- Two such plates, 140 apart, form the sides of a twin-wheel axle carrier. Each holds the axle and one gearmotor. Their noses point opposite ways: a gearmotor reaches 355 in from its flange, and passes behind the other plate.
- Datum: axle centre, 200 above the ground; the tyre flattens by 2.5.
- The axle's seat is Ø140. A plate passes 163 kN into it.
- The gearmotor's axis is 292.5 ahead, at axle height. It sits on the inner face with a Ø130 spigot, a Ø190 flange and eight M12 threads on Ø165. Peak torque: 6.0 kNm.
- Gears run 5 mm outside the outer face: Ø310 over the tips on the axle, Ø295 on the motor. Their mesh depends on this plate.
- A thin grease case will be fixed round the plate's edge. With it, nothing may come within 30 of the ground.
- Cross lugs join the two plates.
- 240 a year, outdoors.

The gears set the outline. Radii of 158 round the axle and 151 round the motor stand 3 to 3.5 outside the tooth tips, so a case that wraps the edge clears the teeth. The edge stays 39 above the ground under load, which leaves room for the case.

The plate is flame-cut from 35 mm S355 and welded into the carrier. In the axle's bore, 163 kN / (140 x 35) is 33 MPa.

Welding would spoil the mesh, so the fits come afterwards. The Ø140 and Ø130 bores and a Ø200 face, 3 deep, are milled in one set-up. They fix the 292.5 centre distance and stand the motor square to the axle.

Eight Ø13.5 holes take the motor's screws from the gear side. Counterbores 13 deep sink the heads, since the gears pass only 5 away. Four M8 threads in the edge hold the grease case.

CAD program (CadQuery, mm):

```python
"""Drive plate. One side of the carrier: the axle is shrunk into it, and a gearmotor hangs on its nose.
Drawn lying flat: the origin is on the axle's centre line in the inner face, y is up, and z runs out toward the gears."""

import math
import cadquery as cq


def polar(radius, degrees):
    return (radius * math.cos(math.radians(degrees)), radius * math.sin(math.radians(degrees)))


def bolt_circle(radius, count, start=0):
    return [polar(radius, start + 360 * k / count) for k in range(count)]


def both(*values):
    """Each value, and its opposite."""
    return [sign * v for v in values for sign in (-1, 1)]


CLEAR = {3: 3.4, 4: 4.5, 5: 5.5, 6: 6.6, 8: 9, 10: 11, 12: 13.5, 16: 17.5, 20: 22}  # ISO 273 clearance holes
COUNTERBORE = {12: (20, 13), 16: (26, 17)}  # for ISO 4762 heads
TOOLING_HOLE = 9  # plates too wide for the vise are screwed to the mill through these, which are stopped with sealant afterwards
LEAD_IN = 1  # chamfer at the mouth of a seat
MODULE = 5
WHEEL_TEETH = 60
PINION_TEETH = 57
MOTOR_X = MODULE * (WHEEL_TEETH + PINION_TEETH) / 2
MOTOR_SPIGOT = 130
MOTOR_SCREWS = bolt_circle(82.5, 8, 22.5)
MOTOR_SEAT, MOTOR_SEAT_DEEP = 200, 3  # faced after welding with the two bores, so that the gearmotor stands square to the axle
PLATE_T = 35
PLATE_BACK = 158
PLATE_NOSE = 151
AXLE_SEAT = 140
PLATE_LEAN = math.degrees(math.atan2(PLATE_BACK, -MOTOR_X) - math.acos(PLATE_NOSE / math.hypot(PLATE_BACK, MOTOR_X)))  # where the flanks meet the nose
GUARD_SCREWS = (-30, 30)
DRIVE_TOOLING = [(x, y) for x in (-60, 190) for y in both(115)]


def edge_hole(x, radius, angle):
    """The tool for a guard screw's hole in the rim of the plate, square to an arc centred at x."""
    return (
        cq.Workplane("YZ", origin=(radius - 18, 0, PLATE_T / 2))
        .circle(8 / 2)
        .extrude(2 * 18)
        .rotate((0, 0, 0), (0, 0, 1), angle)
        .translate((x, 0, 0))
    )


nose_x, nose_y = polar(PLATE_NOSE, PLATE_LEAN)
nose_x += MOTOR_X

plate = (
    cq.Workplane("XY")
    .moveTo(0, PLATE_BACK)
    .lineTo(nose_x, nose_y)
    .threePointArc((MOTOR_X + PLATE_NOSE, 0), (nose_x, -nose_y))
    .lineTo(0, -PLATE_BACK)
    .threePointArc((-PLATE_BACK, 0), (0, PLATE_BACK))
    .close()
    .extrude(PLATE_T)
)
plate = plate.faces(">Z").workplane(origin=(0, 0, PLATE_T)).hole(AXLE_SEAT)
plate = plate.faces(">Z").edges("%CIRCLE").edges(cq.selectors.RadiusNthSelector(0)).chamfer(LEAD_IN)
plate = plate.faces(">Z").workplane(origin=(0, 0, PLATE_T)).pushPoints(DRIVE_TOOLING).hole(TOOLING_HOLE)
plate = plate.faces(">Z").workplane(origin=(MOTOR_X, 0, PLATE_T)).hole(MOTOR_SPIGOT)
plate = plate.faces("<Z").workplane(origin=(MOTOR_X, 0, 0)).hole(MOTOR_SEAT, MOTOR_SEAT_DEEP)
plate = (
    plate.faces(">Z")
    .workplane(origin=(MOTOR_X, 0, PLATE_T))
    .pushPoints(MOTOR_SCREWS)
    .cboreHole(CLEAR[12], *COUNTERBORE[12])
)
for angle in GUARD_SCREWS:
    plate = plate.cut(edge_hole(0, PLATE_BACK, 180 + angle)).cut(edge_hole(MOTOR_X, PLATE_NOSE, angle))

result = plate
```
